A hollow impeller turns in a cell culture and draws liquid up its upright tube. Three of these outlets stand out from the tube like spokes; their movement has to create the suction.

- Upright tube: stainless steel, 44.45 mm outside, 41.25 mm inside, with a round 19.05 mm hole for each outlet.
- The joint must close all round the hole.
- Electrodes 12 mm thick hang 60 mm from the impeller's axis. Everything that turns must pass inside them.
- Speed: up to 500 rpm, always in one direction.
- Torque on the whole impeller: 0.23 N m at most.
- Delicate cells pass through, so no burrs; steam at 121 °C.
- Needed: 900 a year.

Suction comes from the shape of the mouth. It is cut 25° off square and faces backward as the impeller turns, so the longer side leads and liquid is drawn out behind it.

The length is 28 mm along the axis. The inner end is set 18 mm from the impeller's axis, where even a square cut passes fully through the curved wall, so no shaped end is needed. The leading tip then sweeps a radius of 51.3 mm, and the electrodes begin at 54 mm, which leaves 2.7 mm.

Two saw cuts on 19.05 mm tube make the part. A 0.9 mm wall is enough: each outlet takes about 0.23 / (3 × 0.046) = 1.7 N, which over 26 mm bends it at the weld with 0.2 MPa.

I choose 316L because it welds to a stainless upright tube and withstands culture and steam. Tumbling removes the saw burrs, and electropolishing smooths what the cells touch.

The part in CadQuery (millimetres):

```python
"""Lift port. Z = 0 is the inner end, 18 mm from the impeller's axis; Z points straight out from that axis, and the +X side leads."""

from math import radians, tan
import cadquery as cq

TUBE_WALL = 0.9
LIFT_PORT_D = 19.05

LIFT_PORT_LENGTH = 28
LIFT_MITRE = 25

rise = LIFT_PORT_D * tan(radians(LIFT_MITRE))

# the slanted mouth trails, and draws the culture up the lift tube
mitre = (
    cq.Workplane("XZ")
    .polyline([
        (-LIFT_PORT_D, 0),
        (LIFT_PORT_D, 0),
        (LIFT_PORT_D, LIFT_PORT_LENGTH + rise),
        (-LIFT_PORT_D, LIFT_PORT_LENGTH - rise),
    ])
    .close()
    .extrude(LIFT_PORT_D, both=True)
)

port = (
    cq.Workplane("XY")
    .circle(LIFT_PORT_D / 2)
    .circle(LIFT_PORT_D / 2 - TUBE_WALL)
    .extrude(LIFT_PORT_LENGTH + 8)
    .intersect(mitre)
)

result = port
```
